Heights are from the floor, positions from the craft's centre, in mm.
- Job: join four motors, the flight board, a canopy above and a battery cradle below, and guard the blades from side contact.
- Motors: axes at ±26.5, ±26.5. Flanges, 1.4 thick and threaded, sit at height 3; three M1.4 × 3 screws come from below on a 6.6 circle. A 1.7 collar turns on the axis, down to height 1.9.
- Bells: 11.2 across, from 5.7 up. Blades sweep 39.6 across, with their tips 15.2 high.
- Flight board: four grommets, 4.8 outside and 2.8 bore, at 18.03 along each centre line, standing at 12.6; they are 4.5 high when free. The board, 29 square and turned 45°, lies from 14.1 to 15.1, with an ear of 2.7 radius round each grommet.
- Canopy feet rest at 16.6 and the cradle at 5.8, on the same four points; 1.4 tapping screws enter from both ends. The cradle's cups, 4.4 bore and 6.2 outside, rise round the posts' feet to 6.6.
- Crash: 36 N from the canopy, 28 N from the cradle.
- Overall: within 110 × 110.
- 2,000 a year. Moulds open straight; stiff plastics need 1 mm walls.

Everything here hangs on four motor seats and four points between them, so one moulding can do it all, and 2,000 a year pays for its tool. Polypropylene springs back after a knock and fills a 0.75 mm duct wall, which a stiffer plastic wouldn't do reliably in this press.

Each duct flares upward by 13°, so it draws freely. Its lip, at 22.55 mm radius, stands 2.8 mm beyond the blade tips. Five struts about 1 mm wide dip under the bell to an 11 mm pad. The pad's floor is 1.6 mm thick: with the 1.4 mm flange that makes 3.0, so the screws end flush. A 3.4 mm bore clears the collar.

Each post steps from 4.2 mm to a 2.8 mm peg that rises through the grommet. The canopy is thus screwed tight on the peg, and the board still floats. The pilot hole is cored from both ends and tapers from 1.2 to 1.1 mm. Ribs and bridges tie the ducts together, with 0.7° of draft.

CAD program (CadQuery, mm):

```python
"""Frame."""

import cadquery as cq
from math import cos, radians, sin, sqrt, tan

WHEELBASE = 75
ARM = WHEELBASE / 2 / sqrt(2)  # each rotor's x and y
BOARD_HOLES = 25.5  # the standard 25.5 x 25.5 whoop pattern, turned 45 degrees
POST_AT = BOARD_HOLES / sqrt(2)
ROTORS = [("front right", 225, 1, "black"), ("front left", 315, -1, "#c8102e"), ("rear left", 45, 1, "black"), ("rear right", 135, -1, "#c8102e")]
DUCT_BOTTOM, DUCT_TOP, DUCT_R, DUCT_FLARE, DUCT_WALL = 10.2, 16.4, 20.9, 13, 0.75  # DUCT_R: outside, at the lower edge
LIP_R, LIP_BEAD = 22.55, 0.4
PARTING = DUCT_TOP - LIP_BEAD
GUSSET_H, GUSSET_W = 1.2, 3.4
STRUT_ANGLES = (0, 45, 135, 225, 315)  # from the inward diagonal
STRUT_W, STRUT_BLEND, DRAFT = 0.95, 1.5, 0.7
STRUT_UNDER = [(5.8, 0.8), (11, 2.1), (20.5, 9.1)]  # (radius, height): a straight, then an arc
STRUT_OVER = [(5.8, 3), (10, 4), (19.6, 10.1)]
PAD_D, PAD_TOP, FOOT_D, FOOT_H, FOOT_ROUND = 11, 3, 10.8, 0.8, 0.3
PAD_RECESS_D, PAD_RECESS_H, PAD_BORE, PAD_HOLE = 9.4, 1.4, 3.4, 1.6  # the screws end flush with the motor's flange
MOUNT_PCD, MOUNT_ANGLE = 6.6, 60  # standard whoop motor mount: 3 x M1.4 on a 6.6 circle
BRIDGE_AT, BRIDGE_R, BRIDGE_BACK_R, BRIDGE_T, BRIDGE_HALF = 39, 24, 32, 1, 14.5
RIB_T, RIB_TOP, RIB_BOTTOM, RIB_BLEND, RIB_BOSS_D = 1.25, 16.3, 13.2, 1.2, 2.2
POST_D, POST_BOTTOM, POST_TOP, PEG_D, PEG_TOP = 4.2, 5.8, 12.6, 2.8, 16.6  # a peg rises through each grommet, and the canopy is screwed tight on it
POST_PILOT, PILOT_TAPER, PILOT_WAIST = 1.2, 0.1, 9.3
POST_ROOM = (3.3, 3.8)  # radii of the room for board ear and grommet, at the post and at the lip
KEEL_BOTTOM, KEEL_L = 7, 7.5  # the rib that braces each post's lower half
EDGE = 0.1
GROMMET_H = PEG_TOP - POST_TOP


def polar(r, angle, z=0):
    return cq.Vector(r * cos(radians(angle)), r * sin(radians(angle)), z)


def duct_r(z):
    """Outer radius of the duct's wall at a height."""
    return DUCT_R + (z - DUCT_BOTTOM) * tan(radians(DUCT_FLARE))


def lean(height):
    return height * tan(radians(DRAFT))


def cone(bottom_r, top_r, height, at):
    """An upright cone that stands on a point."""
    return cq.Solid.makeCone(bottom_r, top_r, height, cq.Vector(*at))


MOTORS = [cq.Location(polar(WHEELBASE / 2, bearing), cq.Vector(0, 0, 1), bearing + 180) for _, bearing, _, _ in ROTORS]


def strut_star():
    """The motor pad with its five struts, seen from above and drafted both ways from the duct's lower edge."""
    more = 2 * lean(DUCT_BOTTOM)
    plan = (
        cq.Sketch()
        .circle((PAD_D + more) / 2)
        .push([cq.Location(polar(LIP_R / 2, angle), cq.Vector(0, 0, 1), angle) for angle in STRUT_ANGLES])
        .rect(LIP_R, STRUT_W + more)
        .reset()
        .clean()
        .vertices(cq.selectors.BoxSelector((-PAD_D, -PAD_D, -1), (PAD_D, PAD_D, 1)))
        .fillet(STRUT_BLEND)
        .reset()
    )
    return (
        cq.Workplane(origin=(0, 0, DUCT_BOTTOM))
        .placeSketch(plan)
        .extrude(DUCT_BOTTOM, taper=DRAFT)
        .mirror("XY", (0, 0, DUCT_BOTTOM), union=True)
    )


def duct_unit():
    """One duct with its struts and motor pad; +x points to the frame's centre."""
    skirt, neck = DUCT_BOTTOM - GUSSET_H, DUCT_TOP - 1
    gusset = (
        cq.Workplane("YZ", origin=(DUCT_R - 3, 0, 0))
        .moveTo(-GUSSET_W / 2, DUCT_BOTTOM)
        .lineTo(GUSSET_W / 2, DUCT_BOTTOM)
        .radiusArc((STRUT_W / 2, skirt + EDGE), -2 * GUSSET_H)
        .lineTo(-STRUT_W / 2, skirt + EDGE)
        .radiusArc((-GUSSET_W / 2, DUCT_BOTTOM), -2 * GUSSET_H)
        .close()
        .extrude(4)
    )
    skirt_cut = cq.Workplane().circle(LIP_R).extrude(DUCT_BOTTOM)  # leaves a gusset where each strut meets the wall
    for angle in STRUT_ANGLES:
        skirt_cut = skirt_cut.cut(gusset.rotate((0, 0, 0), (0, 0, 1), angle))

    bead = cq.Vector(LIP_R - LIP_BEAD, PARTING)
    crown_start, crown_mid, crown_end = [bead + polar(LIP_BEAD, angle) for angle in (-40, 30, 100)]
    wall = (
        cq.Workplane("XZ")
        .moveTo(duct_r(neck) - DUCT_WALL, neck)
        .lineTo(duct_r(skirt) - DUCT_WALL, skirt)
        .lineTo(duct_r(skirt), skirt)
        .lineTo(duct_r(neck), neck)
        .lineTo(crown_start.x, crown_start.y)
        .threePointArc(crown_mid, crown_end)
        .tangentArcPoint((duct_r(neck) - DUCT_WALL, neck), relative=False)
        .close()
        .revolve(360, (0, 0, 0), (0, 1, 0))
        .cut(skirt_cut)
    )

    under_mid, over_mid = [
        cq.Edge.makeTangentArc(knee, knee - root, end).positionAt(0.5)
        for root, knee, end in (map(cq.Vector, STRUT_UNDER), map(cq.Vector, STRUT_OVER))
    ]
    strut = (
        cq.Workplane("XZ")  # its side view; it runs up the wall as a fading rib
        .moveTo(0, FOOT_H)
        .lineTo(0, PAD_TOP)
        .lineTo(*STRUT_OVER[0])
        .lineTo(*STRUT_OVER[1])
        .threePointArc(over_mid, STRUT_OVER[2])
        .lineTo(duct_r(neck) - DUCT_WALL + EDGE, neck)
        .lineTo(duct_r(neck) - 2 * EDGE, neck)
        .lineTo(*STRUT_UNDER[2])
        .threePointArc(under_mid, STRUT_UNDER[1])
        .lineTo(*STRUT_UNDER[0])
        .close()
        .extrude(2 * STRUT_BLEND, both=True)
    )

    unit = cq.Workplane(origin=(0, 0, FOOT_H)).circle(STRUT_OVER[0][0]).extrude(PAD_TOP - FOOT_H)
    for angle in STRUT_ANGLES:
        unit = unit.union(strut.rotate((0, 0, 0), (0, 0, 1), angle))
    return (
        unit.intersect(strut_star())
        .union(wall)
        .union(cq.Workplane().circle(FOOT_D / 2).extrude(PAD_RECESS_H))
        .edges("<Z")
        .fillet(FOOT_ROUND)
        .cut(cq.Workplane().circle(PAD_RECESS_D / 2).extrude(PAD_RECESS_H))
        .cut(cq.Workplane().circle(PAD_BORE / 2).extrude(PAD_TOP))
        .cut(cq.Workplane().polarArray(MOUNT_PCD / 2, MOUNT_ANGLE, 360, 3).circle(PAD_HOLE / 2).extrude(PAD_TOP))
    )


def rib(outline, plane):
    """A rib whose side view stands on that upright plane; it thins downward."""
    section = (
        cq.Workplane(cq.Plane(plane.origin, plane.zDir, plane.xDir * -1))
        .polyline([(RIB_T / 2, RIB_TOP), (-RIB_T / 2, RIB_TOP), (lean(RIB_TOP) - RIB_T / 2, 0), (RIB_T / 2 - lean(RIB_TOP), 0)])
        .close()
        .extrude(WHEELBASE, both=True)
    )
    return cq.Workplane(plane).polyline(outline).close().extrude(RIB_T, both=True).intersect(section)


def rib_blend():
    """The four blends where two ribs cross."""
    reach = RIB_T / 2 - EDGE + RIB_BLEND
    tall = RIB_TOP - RIB_BOTTOM
    blend = cq.Workplane(origin=(0, 0, RIB_BOTTOM)).rect(2 * reach, 2 * reach).extrude(tall)
    for x in (-reach, reach):
        for y in (-reach, reach):
            blend = blend.cut(cone(RIB_BLEND + lean(tall), RIB_BLEND, tall, (x, y, RIB_BOTTOM)))
    return blend


def link_unit(spine_bottom):
    """What joins two ducts: the outer bridge, a cross of ribs, and a board post on its own rib."""

    def across(y, half, bottom):
        return rib([(-half, bottom), (half, bottom), (half, RIB_TOP), (-half, RIB_TOP)], cq.Plane.named("XZ", (0, -y, 0)))

    spine = [(RIB_T / 2 - BRIDGE_AT, spine_bottom), (-POST_AT - KEEL_L, spine_bottom), (-POST_AT - POST_D / 2, KEEL_BOTTOM), (-POST_AT, KEEL_BOTTOM), (-POST_AT, RIB_TOP), (RIB_T / 2 - BRIDGE_AT, RIB_TOP)]
    ribs, blend = [across(ARM, 6, RIB_BOTTOM), across(POST_AT, 8.5, DUCT_BOTTOM), rib(spine, cq.Plane.named("YZ"))], rib_blend()
    tall = RIB_TOP - DUCT_BOTTOM
    link = (
        cq.Workplane(obj=cone(BRIDGE_BACK_R - lean(tall), BRIDGE_BACK_R, tall, (0, BRIDGE_T - BRIDGE_AT - BRIDGE_BACK_R, DUCT_BOTTOM)))
        .union(blend.translate((0, -ARM, 0)))
        .union(blend.translate((0, 3 * EDGE - BRIDGE_AT, 0)))
        .cut(cone(BRIDGE_R + lean(tall), BRIDGE_R, tall, (0, -BRIDGE_AT - BRIDGE_R, DUCT_BOTTOM)))
        .intersect(cq.Workplane(origin=(0, -BRIDGE_AT, 0)).box(2 * BRIDGE_HALF, 2 * BRIDGE_R, DUCT_TOP, centered=(True, True, False)))
    )
    for body in ribs:
        link = link.union(body)
    link = link.union(cq.Workplane(origin=(0, -ARM, RIB_TOP)).circle(RIB_BOSS_D / 2).extrude(2 * EDGE))
    for x in (-ARM, ARM):  # all ends inside the ducts' walls
        link = link.cut(cone(duct_r(0) - 2 * EDGE, duct_r(DUCT_TOP) - 2 * EDGE, DUCT_TOP, (x, -ARM, 0)))

    r = POST_PILOT / 2
    pilot = (
        cq.Workplane("XZ", origin=(0, -POST_AT, 0))  # the pilot hole is cored from both ends
        .polyline([(0, POST_BOTTOM), (r, POST_BOTTOM), (r - PILOT_TAPER / 2, PILOT_WAIST), (r, PEG_TOP), (0, PEG_TOP)])
        .close()
        .revolve(360, (0, 0, 0), (0, 1, 0))
    )
    return (
        link.cut(cone(*POST_ROOM, DUCT_TOP - POST_TOP, (0, -POST_AT, POST_TOP)))
        .union(cone(PEG_D / 2 + lean(GROMMET_H) / 2, PEG_D / 2 - lean(GROMMET_H) / 2, GROMMET_H, (0, -POST_AT, POST_TOP)))
        .union(cone(POST_D / 2 - lean(POST_TOP - POST_BOTTOM), POST_D / 2, POST_TOP - POST_BOTTOM, (0, -POST_AT, POST_BOTTOM)))
        .cut(pilot)
    )


duct, end_link, side_link = duct_unit(), link_unit(DUCT_BOTTOM), link_unit(RIB_BOTTOM)
frame = cq.Workplane(obj=duct.val().moved(MOTORS[0]))
for motor in MOTORS[1:]:
    frame = frame.union(cq.Workplane(obj=duct.val().moved(motor)))
for angle in (0, 180):  # the ribs to nose and tail are as deep as the bridges
    frame = frame.union(end_link.rotate((0, 0, 0), (0, 0, 1), angle))
for angle in (90, 270):
    frame = frame.union(side_link.rotate((0, 0, 0), (0, 0, 1), angle))

result = frame
```
